Four uprights round a robot's load carry guard rails, emergency stops and a tablet. Fitters should be able to move or replace these with a hex key.

Heights are above the deck flange that the post stands on:

- An M6 screw comes up through the flange on the post's axis and reaches 18 mm into the foot.
- A deck profile lies alongside, its face 12.5 mm inboard of that axis. Angles join it to the post with M5 screws 12.5 mm up.
- Side rails at 240, 524 and 808 mm on the inboard face; cross rails at 265, 549 and 833 mm on the rear pair, all with M5 screws.
- Emergency stop at up to 809 mm, on the outer face, with a 5 mm cable running down.
- Shove: 150 N sideways at the stop.
- All four together under 3 kg.
- 1,200 a year, indoors.

Many fittings on several faces, all to be movable, call for a T-slot profile: M5 slot nuts go anywhere, and a slot hides the stop's cable. The 25 mm size fits the 12.5 mm beside the deck profile.

A shove of 150 N at 809 mm bends the foot with 121 N m. The slotted section has about 1,460 mm³, so the stress is 83 MPa, well within 6063-T6. As a plain cantilever the post gives way by some 20 mm, and the foot adds to that. The brief sets no limit.

Sawn to 846 mm, it ends 13 mm above the top cross rail's screw. Each post weighs 0.64 kg, so four weigh 2.6 kg.

The only machining is at the foot, where the profile's 5 mm core hole is tapped M6, 22 mm deep for a screw that enters 18 mm. Anodising finishes it.

The part in CadQuery (millimetres):

```python
"""Guard post."""

import cadquery as cq

MOUNT_Z = 354
ADAPTER = (50, 25)
DECK_Z = MOUNT_Z + ADAPTER[1]
CHANNEL_HIGH = 85
PROFILE, SLOT, SLOT_LIP, SLOT_ROOM, SLOT_DEEP, PROFILE_BORE = 25, 6.4, 2, 14, 8, 5
GUIDE_Z = DECK_Z + CHANNEL_HIGH + PROFILE / 2
POST_END = 1310


def make_profile(long):
    """25 series T-slot profile."""
    face = PROFILE / 2
    half = [(face, SLOT / 2), (face - SLOT_LIP, SLOT / 2), (face - SLOT_LIP, SLOT_ROOM / 2), (face - 4, SLOT_ROOM / 2), (face - SLOT_DEEP, 3)]
    slot = (
        cq.Workplane("XY")
        .polyline(half + [(x, -y) for x, y in reversed(half)])
        .close()
        .extrude(long)
    )
    body = (
        cq.Workplane("XY")
        .rect(PROFILE, PROFILE)
        .extrude(long)
        .edges("|Z")
        .fillet(1.5)
    )
    for i in range(4):
        body = body.cut(slot.rotate((0, 0, 0), (0, 0, 1), 90 * i))
    return body.cut(cq.Workplane("XY").circle(PROFILE_BORE / 2).extrude(long))


GUARD_POST_LONG = POST_END - GUIDE_Z + PROFILE / 2
POST_THREAD = 22

result = make_profile(GUARD_POST_LONG).cut(
    cq.Workplane("XY").circle(6 / 2).extrude(POST_THREAD)
)
```
